Electronics in a robot joint need a cover that keeps out dust and splashes and comes off for service with one small key. The housing's rim is a slanted cut through a cylinder of 59 mm outer and 55 mm inner radius. It slopes 21° and is high on the side of the joint's port. With the rim's centre on the axis as z = 0, four steel posts with M3 threads stand at radius 49, at 45° to the port: the two nearer it end at z = 25.1, the other two at 20.1. Wires inside rise to about z = 23. A soft gasket, 1.2 mm thick when free, is to be squeezed to 0.8 mm. The cover may be knocked by people working beside the arm. 9,000 a year.

At 9,000 a year a mould pays, and PP takes knocks without cracking. The wall is 2 mm, with 1.5° of draft along the joint's axis.

The lid fills the wedge above the slanted rim: a drum under a shallow crown with a 7 mm rounded shoulder. The crown tilts 5° upward toward the port, following the taller posts, and stands 29.5 mm above the rim's centre, clear of the wires.

Four bosses stand on the posts. Because the steel posts stop them, the screws cannot crush the gasket beyond its 0.8 mm gap. Each boss has a 1.5 mm floor under the screw head, at the bottom of a 6.4 mm well that opens outward for release, so the heads are sunk.

A bead about 3 mm high runs round the rim at radius 60.2. It stiffens the edge between the screws and overhangs the housing by 1.2 mm.

The part in CadQuery (millimetres):

```python
"""Large lid. Here z = 0 lies on the port's axis, 38.5 below the rim's centre; the port points to +x."""

from math import atan2, cos, radians, sin, tan
import cadquery as cq

CLEAR = {3: 3.4}
RIM_SLOPE = 21
GASKET_T = 0.8
LID_WALL, LID_DRAFT, BEAD_OUT, BEAD_H, LID_FLOOR, LID_WELL = 2, 1.5, 1.2, 3, 1.5, 6.4
SPACER_H = 10
COOLER_T = 2
PAD_GAP = 1
BOARD_T = 1.6

r, rim = 59, 38.5
crown, crown_r, crown_tilt, shoulder = 68, 700, 5, 7
column_r, columns, posts = 49, (45, 135, 225, 315), (35, 30, 30, 35)
plate_top = 14
cooler_z = plate_top + SPACER_H
board_z = cooler_z + COOLER_T + PAD_GAP
board_top = board_z + BOARD_T


def polar(r, angle):
    return r * cos(radians(angle)), r * sin(radians(angle))


def rim_plane(lift=0):
    c, s = polar(1, RIM_SLOPE)
    return cq.Plane(origin=(0, 0, rim + lift), xDir=(c, 0, s), normal=(-s, 0, c))


def lid_dome(wall=0):
    """A drafted drum under a shallow crown, with a round shoulder; the large crown rises toward the port."""
    low, foot, top, draft = rim - r * tan(radians(RIM_SLOPE)) - 2, r + 0.3 - wall, crown - wall, tan(radians(LID_DRAFT))
    edge = (foot - (crown - low) * draft, top - foot**2 / (2 * crown_r))
    half = atan2(top - edge[1], edge[0])  # half the angle of the crown's arc
    arc_r = edge[0] / sin(2 * half)
    section = (
        cq.Workplane("YZ")
        .moveTo(0, low)
        .lineTo(foot, low)
        .lineTo(*edge)
        .threePointArc((arc_r * sin(half), top - arc_r * (1 - cos(half))), (0, top))
        .close()
    )
    corner = section.vertices(cq.selectors.NearestToPointSelector((0, *edge))).vals()
    outline = section.val().fillet2D(shoulder - wall, corner)
    dome = cq.Workplane("YZ").add(outline).toPending().revolve(360, (0, 0), (0, 1))
    tilt = cq.Matrix([[1, 0, 0, 0], [0, 1, 0, 0], [tan(radians(crown_tilt)), 0, 1, 0]])
    return cq.Workplane(obj=dome.solids().val().transformGeometry(tilt))


def lid_seats():
    """Where the lid's bosses stand on their posts."""
    return [(*polar(column_r, a), board_top + post) for a, post in zip(columns, posts)]


def lid_outside():
    """The lid as the cavity forms it: dome, bead and screw wells."""
    stretch = 1 / cos(radians(RIM_SLOPE))
    bead = [
        cq.Workplane(rim_plane(lift)).ellipse((r + out) * stretch, r + out).val()
        for lift, out in ((0, BEAD_OUT), (BEAD_H, BEAD_OUT - 0.2), (BEAD_H + 0.9, BEAD_OUT - 0.9), (BEAD_H + 1.4, -2))
    ]
    below = cq.Workplane(rim_plane()).workplane(offset=GASKET_T).rect(200, 200).extrude(-100)
    piece = cq.Workplane(obj=cq.Solid.makeLoft(bead, True)).union(lid_dome()).cut(below)
    for x, y, z in lid_seats():
        piece = piece.cut(
            cq.Workplane(obj=cq.Solid.makeCone(LID_WELL / 2, LID_WELL / 2 + 0.5, 15, pnt=cq.Vector(x, y, z + LID_FLOOR)))
        )
    return piece


def lid_inside():
    """The room that the core forms, round the screw bosses"""
    room = lid_dome(LID_WALL)
    width = LID_WELL + 2.6
    for a, seat in zip(columns, lid_seats()):
        boss = (
            cq.Workplane(cq.Plane(origin=seat, xDir=(*polar(1, a), 0), normal=(0, 0, 1)))
            .center(6, 0)
            .slot2D(12 + width, width)
            .extrude(15, taper=-LID_DRAFT)
        )
        room = room.cut(boss)
    for seat in lid_seats():
        room = room.union(cq.Workplane("XY", origin=seat).circle(CLEAR[3] / 2).extrude(LID_FLOOR))
    return room


result = lid_outside().cut(lid_inside())
```
